- Middle shell of a servo motor; it holds the wound steel core and joins the shells at both ends.
- Datum: front joint face; distances run back. The rear joint face is at 30 mm.
- Core: 82.1 mm outside, from -1 to 31 mm. Twelve grooves, 3 mm wide and 0.75 mm deep, run along its outside, one of them at 45° from +x toward +y. It gives 5.88 N m, may reach 155 °C, and is cast in resin once in place.
- Both neighbours: 85 mm bores, 3.7 mm deep, with a cone for a 1 mm O-ring. Their M4 screws lie at (-24, 41) and its quarter turns, with a 5 mm dowel at (24, 41).
- Bending at the front joint: 20 N m, from the rear bearing.
- Stay within a 90 mm square. Heat leaves through this shell without a fan.
- Yearly need: 12,000.

Between the spigots the outside is the same all along, so it is extruded in 6063-T6, which also conducts heat well. Eight ribs reach the 90 mm square and give the screws and dowels their metal. The barrel between them is 3.8 mm thick over the core.

The bore is 82 mm, so the warmed frame shrinks onto the core with 0.1 mm. A step at the front stops the core. Aluminium outgrows steel, and the grip is gone at about 127 °C. A keyway 4 mm wide and a groove 0.4 mm deep behind the core therefore fill with resin, and lock it in turning and along the axis.

Shrinking swells the spigots by about 0.07 mm, so they are turned to 84.89 mm for the 85 mm bores. The price is thin spigots: 0.65 mm over the keyway at both ends, and 1.0 mm over the groove at the rear.

The model, in CadQuery:

```python
"""Frame. z runs back; the front joint face lies at z = 26, the rear one at z = 56."""

import math
import cadquery as cq

half = 45
corner_d = 120
frame_z = 26
housing_z = 56
barrel_r = 44.8
rib_in, rib_out = 20, 28
groove_w, groove_depth, groove_pitch = 1.6, 0.8, 3.4
tie_side, tie_out = 24, 41
lead_in = 0.4
edge_break = 0.3  # round the dowels' holes
spigot_h = 3.5
spigot_play = 0.04
frame_spigot_d = 85
frame_dowel_d = 5
dowel_grip = 0.02
stack_z, sheet_t, sheets = 25, 0.5, 64
stack = sheets * sheet_t
stator_d = 82
frame_swell = 0.07  # the spigots grow so much when the frame shrinks onto the stator, and are turned that much smaller
stator_keyway_w, stator_keyway_r, stator_key_angle = 4, 41.75, 45
lock_groove_w, lock_groove_depth = 1.5, 0.4
rib_w = rib_out - rib_in
stack_end = stack_z + stack


def pinwheel(x, y):
    return [(x, y), (-y, x), (-x, -y), (y, -x)]


front_ties = pinwheel(-tie_side, tie_out)
rear_ties = pinwheel(tie_side, tie_out)
frame_dowel = rear_ties[0]
pitch_of = {2.5: 0.45, 3: 0.5, 4: 0.7}
back = 1
forward = -1


def holes(places, z, way, d, depth, kind):
    return [((x, y, z), way, d, depth, kind) for x, y in places]


frame_holes = (holes(front_ties, frame_z, back, 4, 11, "tap") + holes(front_ties, housing_z, forward, 4, 12, "tap")
               + holes([frame_dowel], frame_z, back, frame_dowel_d - dowel_grip, 6, "ream") + holes([frame_dowel], housing_z, forward, frame_dowel_d - dowel_grip, 6, "ream"))


def pilot_hole(d, depth, kind):
    """The drill's diameter and depth under a tap or reamer."""
    if kind == "tap":
        return round(d - pitch_of[d], 2), depth + 2 * pitch_of[d]
    return round(d - 0.2, 1), depth + 0.6


def turned(points):
    """Half a section through the axis, revolved."""
    return cq.Workplane("XZ").polyline(points).close().revolve(360, (0, 0, 0), (0, 1, 0))


def drilled(mouth, way, d, depth, kind):
    """The room that a hole takes, with the drill's point."""
    core, deep = pilot_hole(d, depth, kind)
    point = 0.3 * core
    entry = [(d / 2 + edge_break, 0), (d / 2, edge_break)] if kind == "ream" else [(d / 2, 0)]
    outline = [(0, 0), *entry, (d / 2, depth), (core / 2, depth), (core / 2, deep), (0, deep + point)]
    return turned([(r, way * z) for r, z in outline]).translate(mouth)


def spigot(d, z, way):
    """A spigot on the face at z, from its tip to its root."""
    r = (d - spigot_play) / 2
    return [(r - lead_in, z + way * spigot_h), (r, z + way * (spigot_h - lead_in)), (r, z)]


frame_start, frame_end = frame_z - spigot_h, housing_z + spigot_h
frame_l = frame_end - frame_start
frame_bore = [(stator_d / 2 + 0.3, frame_end), (stator_d / 2, frame_end - 0.6), (stator_d / 2, stack_z), (stator_d / 2 - 1, stack_z), (stator_d / 2 - 1, frame_start)]
lock_groove_r, lock_groove_z = stator_d / 2 + lock_groove_depth, stack_end
frame_front_spigot, frame_rear_spigot = spigot(frame_spigot_d - frame_swell, frame_z, -1), spigot(frame_spigot_d - frame_swell, housing_z, 1)


def at_rib_root(edge):
    c = edge.Center()
    return abs(math.hypot(c.x, c.y) - barrel_r) < 0.01 and min(abs(c.x), abs(c.y)) > 1


# The barrel with its eight ribs
frame = (
    cq.Workplane("XY", origin=(0, 0, frame_start))
    .circle(barrel_r).extrude(frame_l)
    .rarray(rib_in + rib_out, 1, 2, 1).rect(rib_w, 2 * half).extrude(frame_l)
    .rarray(1, rib_in + rib_out, 1, 2).rect(2 * half, rib_w).extrude(frame_l)
    .edges("|Z").filter(at_rib_root).fillet(0.8)
)

# Two grooves run along each rib
groove = (
    cq.Workplane("XY")
    .box(groove_w, 2 * groove_depth, frame_l, centered=(True, True, False))
    .edges("|Z").fillet(0.5)
)
for side in (-1, 1):
    for k in (-1, 1):
        for x, y in pinwheel(side * (rib_in + rib_out) / 2 + k * groove_pitch / 2, half):
            frame = frame.cut(groove.translate((x, y, frame_start)))

frame = frame.cut(turned([(0, frame_end), *frame_bore, (0, frame_start)]))
for end in (frame_front_spigot, frame_rear_spigot):
    frame = frame.cut(turned([*end, (corner_d, end[-1][1]), (corner_d, end[0][1])]))

# The stator's resin fills a groove behind the stack and a keyway along it, and locks it both ways without play
lock_groove = cq.Workplane("XY", origin=(0, 0, lock_groove_z)).circle(lock_groove_r).extrude(lock_groove_w)
keyway = (
    cq.Workplane("XY")
    .box(stator_keyway_r, stator_keyway_w, frame_l, centered=(False, True, False))
    .rotate((0, 0, 0), (0, 0, 1), stator_key_angle)
    .translate((0, 0, frame_start))
)
frame = frame.cut(lock_groove).cut(keyway)

for hole in frame_holes:
    frame = frame.cut(drilled(*hole))

result = frame
```
